To zero a robot's forearm roll, a fitter sets a dial gauge against a fixed reference on the rotating steel ring. That reference is this part. It is not a stop and takes no blow.

- The ring has a milled flat, 69 mm from the roll axis. It is about 33 mm long round the ring and 26 mm wide along the axis.
- Two M4 threads, 10 mm deep, lie in the flat 8 mm to either side of its centre, along its length.
- The gauge touches from the side, in the direction of turning. It needs a hard, flat face of at least 8 × 8 mm.
- Nothing may stand above the part's outer face.
- It stays on the robot, in workshop dust and splashes.
- Yearly quantity: 300.

The gauge's stylus must always meet the same hard face, so the part is a steel block rather than a bent tab. It is milled from C45, blackened and oiled. The black layer alone hardly stops rust, and splashes wash the oil off. So the block is wiped with oil whenever the robot is cleaned or serviced, and after each use of the gauge.

It is 34 mm long, about the length of the flat, and 20 mm wide, which leaves 3 mm of the flat free on each side. The height is 10 mm. The corners have a 5 mm radius, so each end keeps a flat 10 mm wide and 10 mm high for the stylus.

Two M4 screws clamp it to the ring. Their heads are 4 mm high and sit in counterbores 5 mm deep, 1 mm below the outer face. That leaves 5 mm of steel under each head. A 12 mm screw then has 7 mm in the ring's thread.

The screws' holes are 4.5 mm wide, so before it is clamped the block can shift 0.25 mm either way along the flat. At the middle of its end face, 74 mm from the roll axis, that is 0.2° of roll. Friction alone then holds its place. So the screws are tightened first, the forearm is levelled, and the gauge's reading is noted as the zero. If the block is ever loosened, this is done again.

The part in FreeCAD (millimetres):

```python
"""J4 dog."""

import FreeCAD as App
import Part
from FreeCAD import Vector

Z = Vector(0, 0, 1)
CLEARANCE = {3: 3.4, 4: 4.5, 5: 5.5, 6: 6.6, 8: 9, 10: 11, 16: 18}
COUNTERBORE = {3: 6.5, 4: 8, 5: 10, 6: 11, 8: 15, 10: 17.5}


def cleared(points, way, d, depth, sunk):
    """Clearance holes for screws of size d, counterbored by sunk."""
    solids = []
    for p in points:
        solids.append(Part.makeCylinder(CLEARANCE[d] / 2, depth, p, way))
        solids.append(Part.makeCylinder(COUNTERBORE[d] / 2, sunk, p, way))
    return solids


J4_DOG_SIZE = (34, 20, 10)
J4_DOG_SCREWS = [(-8, 0), (8, 0)]
J4_DOG_HOLES = cleared([Vector(x, y, J4_DOG_SIZE[2]) for x, y in J4_DOG_SCREWS], -Z, 4, 11, 5)

piece = Part.makeBox(*J4_DOG_SIZE, Vector(-J4_DOG_SIZE[0] / 2, -J4_DOG_SIZE[1] / 2, 0))
corners = [e for e in piece.Edges if e.BoundBox.ZLength > J4_DOG_SIZE[2] / 2]
piece = piece.makeFillet(5, corners)
for hole in J4_DOG_HOLES:
    piece = piece.cut(hole)

result = piece.removeSplitter()
Part.show(result)
```
